A robot's 105 mm centre tube slides through this ring on two rail carriages, and the ring swings with it by 40° each way inside an outer ring of 226 mm bore. From the tube's axis and the ring's mid-height, the front carriage seats at y −80 mm, the rear one at y 80 with a 2.8 mm fitting plate behind it. Both are 44 mm wide, with M5 threads at x ±16, z −25 and 11. Two pivot pins lie along y and seat at ±112 mm, each with a 20 mm pilot 2 mm long and an M14 × 1.5 thread. The tube passes on up to 430 N m of twist. At the end of its slide four 20 mm buffers land on the ring's top at x ±42, y ±60. We need 60 a year.

The twist leaves through the two pins, 430 / 0.224 = 1.9 kN at each while the ring lies level in the outer one. That one is itself hinged along x and holds a moment only about its own axis, so at 40° of swing each pin takes 430 / (0.224 × cos 40°) = 2.5 kN. That is still little for this steel, so the ring needs a stiff frame more than a strong one. I mill it from S355 plate, 64 mm high, half of the outside from each face and the opening from one.

The opening is 112 mm wide in the middle, which clears the tube by 3.5 mm a side, and narrows to 62 mm at the carriages. That leaves broad shoulders at the four corners, where the buffers land on solid steel. The ends are 23 mm thick behind the front carriage, and the rear seat is cut 2.8 mm deeper for the fitting plate. The carriage screws go in from outside through counterbores. Only two 26 mm bosses reach out to the pins' seats at 112 mm; the rest of the ring clears the bore even when it swings by 40°.

The model, in FreeCAD:

```python
"""Inner ring. Carries the front carriage directly and the rear one on a fitting plate; hidden inside the outer ring"""

import math
import FreeCAD as App
import Part
from FreeCAD import Vector


def corners(x, y):
    return [(x, y), (-x, y), (-x, -y), (x, -y)]


def mirrored(spots):
    """Spots on the right, then their mirror images on the left."""
    return [*spots, *[(-x, *rest) for x, *rest in reversed(spots)]]


CLEAR = {3: 3.4, 4: 4.5, 5: 5.5, 6: 6.6, 8: 9, 10: 11, 12: 13.5, 16: 17.5, 20: 22}
SINK_D = {4: 8, 5: 9.5, 6: 11, 10: 18, 12: 20}
FINE = 1.5                      # pitch of the pivot pins' thread
LEAD_IN = 0.5                   # chamfer on seats and spigots
PIN_BEARING = (20, 42, 15)
PIN_THREAD = 14
PIN_PILOT = 2
PIN_TAP = 21
INNER_H, INNER_END, INNER_BOSS = 64, 103, 112
RAIL_SEAT = 50
CARRIAGE_W = 44
CARRIAGE_Z = -7
CARRIAGE_TOP, CARRIAGE_PATTERN, CARRIAGE_GRIP = RAIL_SEAT + 30, corners(16, 18), 10
CARRIAGE_HOLES = [(x, CARRIAGE_Z + z) for x, z in CARRIAGE_PATTERN]
FITTING_T = 2.8                 # ground to the gap that is measured behind the rear carriage


def prism(points, z0, z1):
    """An outline through corners (x, y, r), rounded with r, extruded from z0 to z1."""
    arcs, ends = [], []
    for k, (x, y, r) in enumerate(points):
        here = Vector(x, y, z0)
        a, b = ((Vector(*points[j][:2], z0) - here).normalize() for j in (k - 1, (k + 1) % len(points)))
        half = a.getAngle(b) / 2
        back = r / math.tan(half)
        start, end = here + a * back, here + b * back
        middle = here + (a + b).normalize() * (r / math.sin(half) - r)
        arcs.append(Part.Arc(start, middle, end).toShape())
        ends.append((start, end))
    edges = []
    for k, arc in enumerate(arcs):
        edges += [Part.makeLine(ends[k - 1][1], ends[k][0]), arc]
    return Part.Face(Part.Wire(edges)).extrude(Vector(0, 0, z1 - z0))


def bored(body, places, out, *steps, lead=0.0):
    """A hole of flat-bottomed steps (diameter, depth) into each place, with a lead-in at its mouth."""
    for place in places:
        depth = lead
        if lead:
            r = steps[0][0] / 2
            body = body.cut(Part.makeCone(r + lead, r, lead, place, -out))
        for d, deeper in steps:
            body = body.cut(Part.makeCylinder(d / 2, deeper - depth, place - out * depth, -out))
            depth = deeper
    return body


def core_d(m, pitch):
    return round(m - pitch, 1)


def sunk(body, places, out, m, thickness, grip):
    """A counterbored clearance hole that leaves grip under the head."""
    return bored(body, places, out, (SINK_D[m], thickness - grip), (CLEAR[m], thickness))


def pin_thread(body, places, out, depth, through):
    """Pilot and thread for a pivot pin."""
    return bored(body, places, out, (PIN_BEARING[0], PIN_PILOT), (PIN_THREAD, depth), (core_d(PIN_THREAD, FINE), through), lead=LEAD_IN)


half = CARRIAGE_W / 2 + 9
opening = mirrored([(half, -CARRIAGE_TOP, 8.5), (half, -56, 5), (56, -28, 30), (56, 28, 30), (half, 56, 5), (half, CARRIAGE_TOP + FITTING_T, 8.5)])
ring = prism(mirrored([(28, -INNER_END, 4), (68, -45, 30), (68, 45, 30), (28, INNER_END, 4)]), -INNER_H / 2, INNER_H / 2)
ring = ring.cut(prism(opening, -INNER_H / 2, INNER_H / 2))
for s, plate in ((1, FITTING_T), (-1, 0)):
    out = Vector(0, s, 0)
    boss = Part.makeCylinder(26 / 2, INNER_BOSS - INNER_END, out * INNER_END, out)
    ring = ring.fuse(boss).removeSplitter()
    ring = pin_thread(ring, [out * INNER_BOSS], out, PIN_TAP, through=INNER_BOSS - CARRIAGE_TOP)
    holes = [Vector(x, s * INNER_END, z) for x, z in CARRIAGE_HOLES]
    ring = sunk(ring, holes, out, 5, INNER_END - CARRIAGE_TOP - plate, CARRIAGE_GRIP - plate)

result = ring.removeSplitter()
Part.show(result)
```
